Running on a bar 16 mm wide and 5.5 mm thick, this member carries a caliper's moving jaws and its read head. From the closed outside jaw face (x), the bar's centreline (y) and its front (z), the outside faces meet at x = 0 down to y = −83 mm, and the inside edges at x = −6.8 mm up to y = 28.5 mm, the fixed one lying in front of z = −3.0 mm; the bar's front is free for guiding beyond y = ±6.6 mm, a 51.6 × 24.8 mm sensor board lies at z = 0.2 mm with two 1.4 mm screw heads under it at x = 22.8 mm, and 1.7 mm screws from behind hold the head at x = 6 and 39.5 mm, all at y = ±10.2 mm. A spring 21.6 × 4.4 mm, 2.8 mm high when fitted, presses on the bar's upper edge at x = 19 mm with 8 N; the jaw tip takes 5 N, damp air swells the bar by 0.1 mm and bows it slightly, and 200,000 are made yearly.

The spring decides the guiding: it pulls two pads, at the ends of the lower rail, against the bar. The wall between them stands back, and the upper rail clears the bar by 0.3 mm at the front, so swelling can't jam it.

Four lips, each 3 mm long, lap the bar's rims by 1.3 mm with 0.2 mm of play in thickness. Cores through the floor mould their undersides and the pads. Between its ends the floor is relieved by 0.2 mm for a bowed bar.

The material is PA6-GF30, injection moulded, for stiff jaws. The long jaw is cored from behind between ribs and thins to a 1.4 mm land at the tip. The inside jaw stays behind z = −3.5 mm, passing the fixed one by 0.45 mm, and a web behind the bar stiffens its arm. The upper rail has a 22 mm pocket for the spring, and the screw heads sink into seats, 1.5 mm deep at the back and 1.4 mm under the board.

The part in FreeCAD (millimetres):

```python
"""Slider."""

import math

import FreeCAD as App
import Part
from FreeCAD import Vector

DRAFT = 0.5
FIT, PLAY = 0.1, 0.25  # clearance a side: between mouldings at rest, and round what moves or is cut
BEAM_W = 16
BEAM_T = 5.5
EDGE = BEAM_W / 2
JAW_W, JAW_T, REACH = 13.6, 6.5, 75
TIP_Y, KNEE_Y, HEEL = -EDGE - REACH, -44, (4.8, -80.3)
RELIEF, RELIEF_Y = 0.6, -23
BEVEL_Y, BEVEL_W, LAND = -66.5, 8, 1.4  # the tips are thinned to a land
NIB_X, NIB_W, NIB_TIP, NIB_R, NIB_POINT = -6.8, 6.6, 28.5, 22, 1.4  # inside jaws
NIB_RELIEF, NIB_RELIEF_Y, NIB_BEVEL_Y, NIB_LAND = 0.4, 18.5, 13.5, 0.3
NIB_GAP = 0.45  # the inside jaws' edges pass this far apart, so that a 5 mm bore reads 4.9
MOVING_PARTING = (-NIB_GAP - JAW_T) / 2
WEB_Y = 4  # a web behind the beam stiffens the arm of the moving inside jaw
JAW_RIM, CORE_DEPTH, CORE_RIB, CORE_RIB_YS = 2.5, 3.4, 2, (-10, -27, -44)  # coring in the jaws' backs
SLIDER_L, RAIL_Y = 58.7, 12.4
BACK_Z = -8
GUIDE_PLAY = 0.2  # in all, between lips and floor; the leaf spring holds the beam square on the guide pads
SWELL_PLAY = 0.3  # under the upper rail, where the leaf spring takes it up: the beam swells, and the board ties the rails
FLOOR_Z, LIP_Z, FLOOR_RELIEF = -BEAM_T - GUIDE_PLAY / 2, GUIDE_PLAY / 2, 0.2
LIP_L, LIP_Y0, LIP_Y1, LIP_TOP = 3, 6.7, 10.5, 1.5  # four lips reach over the beam's rims
LIP_XS = (RELIEF + LIP_L / 2, SLIDER_L - LIP_L / 2)
RAIL_Z = LIP_Z + FIT  # the board lies on the rails, clear of the beam
BAY_Y, BAYS = 10.8, ((8, 30), (31.5, 37), (42, 55))  # coring in the rails; the first upper bay holds the leaf spring
SCREW_Y = 10.2
SEAT_Z = BACK_Z + 1.5
CASE_SCREW_D = 1.7
CASE_SCREW_XS = (6, 39.5)
BOARD_SCREW_D = 1.4
BOARD_SCREW_X = 22.8
CASE_SCREWS = [(x, y) for x in CASE_SCREW_XS for y in (-SCREW_Y, SCREW_Y)]
UP = Vector(0, 0, 1)


def inset(height):
    """How far the draft brings a side in over a height."""
    return abs(height) * math.tan(math.radians(DRAFT))


def drafted(points, z0, z1, corners=(), radius=0):
    """Extrudes a counterclockwise polygon from z0 to z1 so that it narrows by the draft.

    Those of its points that are in corners are rounded.
    """
    shift, rise = inset(z1 - z0), Vector(0, 0, z1 - z0)
    spots = [Vector(x, y, z0) for x, y in points]
    slants, sides = [], []  # the slanting edges at each corner, and the faces between them
    for i, spot in enumerate(spots):
        u = (spot - spots[i - 1]).normalize()
        v = (spots[i + 1 - len(spots)] - spot).normalize()
        turn = u.cross(v)
        if points[i] in corners:
            angle = u.getAngle(v)
            run = radius * math.tan(angle / 2)
            centre = spot + (v - u) * (radius / turn.Length)
            start, end = spot - u * run, spot + v * run
            start_top = start + UP.cross(u) * shift + rise
            end_top = end + UP.cross(v) * shift + rise
            slants.append([(start, start_top), (end, end_top)])
            sides.append(Part.makeLine(start, start_top).revolve(centre, turn, math.degrees(angle)))
        else:
            slants.append([(spot, spot + (v - u) * (shift / turn.z) + rise)])
    for here, there in zip(slants, slants[1:] + slants[:1]):
        (a, a_top), (b, b_top) = here[-1], there[0]
        sides.append(Part.Face(Part.makePolygon([a, b, b_top, a_top, a])))

    ends = []
    for z in (z0, z1):
        rim = [edge for side in sides for edge in side.Edges if abs(edge.CenterOfMass.z - z) < 1e-6]
        ends.append(Part.Face(Part.Wire(Part.sortEdges(rim)[0])))
    skin = Part.makeCompound(sides + ends)
    skin.sewShape()
    return Part.makeSolid(skin.Shells[0])


def span(z0, z1, x0, x1, y0, y1):
    """A block between its sides, drafted from z0 to z1."""
    return drafted([(x0, y0), (x1, y0), (x1, y1), (x0, y1)], z0, z1)


def outside_jaw(z):
    """The long jaw from the parting to z."""
    blade = drafted(
        [(0, RELIEF_Y - RELIEF), (0, TIP_Y), HEEL, (JAW_W, KNEE_Y), (JAW_W, RELIEF_Y - RELIEF + JAW_W)],
        MOVING_PARTING, z, [HEEL], 3,
    )
    neck = span(MOVING_PARTING, z, RELIEF, JAW_W - 1, RELIEF_Y - JAW_W, -EDGE)
    return blade.fuse(neck)


def inside_jaw():
    """The short jaw, whose back curves away, with its arm and web."""
    back_x, edge_x, root_x = NIB_X - NIB_W, NIB_X - NIB_RELIEF, RELIEF + LIP_L

    # Centre of the curved back, which runs from the bevel's start to the point
    half_x, half_y = (NIB_W - NIB_POINT) / 2, (NIB_TIP - RELIEF - NIB_BEVEL_Y) / 2
    k = math.sqrt(NIB_R**2 / (half_x**2 + half_y**2) - 1)
    height = MOVING_PARTING + JAW_T
    curve = Part.makeCone(
        NIB_R - inset(height), NIB_R, height,
        Vector(back_x + half_x + k * half_y, NIB_BEVEL_Y + half_y - k * half_x, -JAW_T),
    )
    low_y = NIB_RELIEF_Y - 14 * RELIEF
    nib = drafted(
        [
            (NIB_X, NIB_RELIEF_Y),
            (NIB_X, NIB_TIP),
            (NIB_X - 10 * NIB_POINT, NIB_TIP - 10 * RELIEF),
            (NIB_X - 10 * NIB_POINT, low_y),
            (NIB_X - 14 * NIB_RELIEF, low_y),
        ],
        MOVING_PARTING, -JAW_T,
    ).common(curve)

    arm = drafted(
        [(back_x, EDGE), (root_x, EDGE), (root_x, RAIL_Y), (edge_x, RAIL_Y),
         (edge_x, NIB_RELIEF_Y - 0.2), (back_x, NIB_BEVEL_Y + 0.2)],
        MOVING_PARTING, -JAW_T, [(edge_x, RAIL_Y)], 0.8,
    )
    web = drafted(
        [(back_x, WEB_Y), (root_x, WEB_Y), (root_x, RAIL_Y), (back_x, RAIL_Y)],
        MOVING_PARTING, BACK_Z, [(back_x, WEB_Y)], 0.8,
    )
    return arm.fuse(nib).fuse(web)


def jaw_cores(top):
    # Ribbed pockets in the back of a long jaw, from y = top down
    low, foot_x, side_x = BEVEL_Y + JAW_RIM, JAW_W / 2 - 0.3, JAW_W - JAW_RIM

    def edge_x(y):
        return min(side_x, foot_x + (side_x - foot_x) * (y - low) / (KNEE_Y - low))

    ribs = [y for y in CORE_RIB_YS if y < top]
    tops = [top] + [y - CORE_RIB / 2 for y in ribs]
    bottoms = [y + CORE_RIB / 2 for y in ribs] + [low]
    cores = []
    for y0, y1 in zip(bottoms, tops):
        points = [(JAW_RIM, y1), (JAW_RIM, y0), (edge_x(y0), y0), (edge_x(y1), y1)]
        cores.append(drafted(points, -JAW_T, -JAW_T + CORE_DEPTH, points, 1))
    return Part.makeCompound(cores)


def bevel(x, width, y0, y1, z_face, z_land):
    """Wedge that thins a jaw between y0 and y1, from z_land at its edge x to z_face a width away."""
    fall = z_land - z_face
    corners = [
        Vector(x - width / 10, y0, z_land + fall / 10),
        Vector(x + 2 * width, y0, z_face - fall),
        Vector(x - width / 10, y0, z_face - fall),
    ]
    return Part.Face(Part.makePolygon(corners + corners[:1])).extrude(Vector(0, y1 - y0, 0))


def lips():
    """The four lips, which rise from the parting."""
    return Part.makeCompound([
        span(MOVING_PARTING, LIP_TOP, x - LIP_L / 2, x + LIP_L / 2, y0, y1)
        for x in LIP_XS
        for y0, y1 in ((-LIP_Y1, -LIP_Y0), (LIP_Y0, LIP_Y1))
    ])


def lip_cores():
    # Cores from the back form the lips' undersides and the lower rail's two guide pads, which touch the beam
    grow = inset(LIP_Z - BACK_Z)  # they are widest at the back
    half = LIP_L / 2 + FIT + grow
    cores = []
    for x in LIP_XS:
        for y0, y1 in ((-EDGE, FIT - LIP_Y0), (LIP_Y0 - FIT, EDGE + SWELL_PLAY + FIT)):
            cores.append(span(BACK_Z, LIP_Z, x - half, x + half, y0 - grow, y1 + grow))
    return Part.makeCompound(cores)


def slider_channel():
    # Walls and floor stand clear between the lips, so that a slightly bowed beam still runs
    start = NIB_X - NIB_W - 1
    channel = span(RAIL_Z, FLOOR_Z, start, SLIDER_L + 1, -LIP_Y0, LIP_Y0)
    for x0, x1 in ((start, RELIEF), (RELIEF + LIP_L, SLIDER_L - LIP_L)):
        channel = channel.fuse(span(RAIL_Z, FLOOR_Z, x0, x1, -EDGE - PLAY, EDGE + SWELL_PLAY))
    for x0, x1 in BAYS:
        channel = channel.fuse(span(RAIL_Z, FLOOR_Z, x0, x1, -BAY_Y, BAY_Y))
    for x0, x1 in ((NIB_X - NIB_W - 0.5, 0), (RELIEF + LIP_L + FIT, SLIDER_L - LIP_L - FIT)):
        channel = channel.fuse(span(FLOOR_Z, FLOOR_Z - FLOOR_RELIEF, x0, x1, -EDGE - FIT, EDGE + FIT))
    return channel.removeSplitter()


# Body, long jaw and lips; the inside jaw and its arm lie in the back half only
slider = (
    span(MOVING_PARTING, RAIL_Z, RELIEF, SLIDER_L, -RAIL_Y, RAIL_Y)
    .fuse(outside_jaw(RAIL_Z))
    .fuse(lips())
)
# The channel's floor lies behind the jaws
back = (
    span(MOVING_PARTING, BACK_Z, RELIEF, SLIDER_L, -RAIL_Y, RAIL_Y)
    .fuse(outside_jaw(-JAW_T))
    .fuse(inside_jaw())
)
slider = slider.fuse(back).removeSplitter()

for face, land in ((RAIL_Z, LAND), (-JAW_T, -LAND)):
    slider = slider.cut(bevel(0, BEVEL_W, BEVEL_Y, TIP_Y - 1, face, (land - JAW_T) / 2))
slider = (
    slider
    .cut(bevel(NIB_X, 1 - NIB_W, NIB_BEVEL_Y, NIB_TIP + 1, -JAW_T, MOVING_PARTING - NIB_LAND))
    .cut(jaw_cores(-RAIL_Y - 1))
    .cut(slider_channel())
    .cut(lip_cores())
)

# Room for the heads of the board screws
room_x, room_y = BOARD_SCREW_D + 0.2, RAIL_Y - SCREW_Y
for y in (-RAIL_Y, RAIL_Y):
    slider = slider.cut(span(
        RAIL_Z, RAIL_Z - BOARD_SCREW_D,
        BOARD_SCREW_X - room_x, BOARD_SCREW_X + room_x, y - room_y, y + room_y,
    ))

# Holes and head seats of the housing screws
hole_r, hole_l = CASE_SCREW_D / 2 + PLAY, RAIL_Z - SEAT_Z
for x, y in CASE_SCREWS:
    slider = slider.cut(Part.makeCone(hole_r - inset(hole_l), hole_r, hole_l, Vector(x, y, SEAT_Z)))

seat_w, seat_reach = 2 * CASE_SCREW_D + 0.4, RAIL_Y - SCREW_Y
seat_r, seat_top_r = seat_w / 2, seat_w / 2 - inset(SEAT_Z - BACK_Z)
# A seat is round towards the beam and runs out through the rail's side
seat = Part.makeCone(seat_r, seat_top_r, SEAT_Z - BACK_Z, Vector(0, 0, BACK_Z), UP, 180)
section = Part.makePolygon([
    Vector(-seat_r, 0, BACK_Z),
    Vector(seat_r, 0, BACK_Z),
    Vector(seat_top_r, 0, SEAT_Z),
    Vector(-seat_top_r, 0, SEAT_Z),
    Vector(-seat_r, 0, BACK_Z),
])
seat = seat.fuse(Part.Face(section).extrude(Vector(0, -seat_reach - seat_r, 0)))
for x, y in CASE_SCREWS:
    turned = seat.rotated(Vector(0, 0, 0), UP, 180 if y > 0 else 0)
    slider = slider.cut(turned.translated(Vector(x, y, 0)))

result = slider.removeSplitter()
Part.show(result)
```
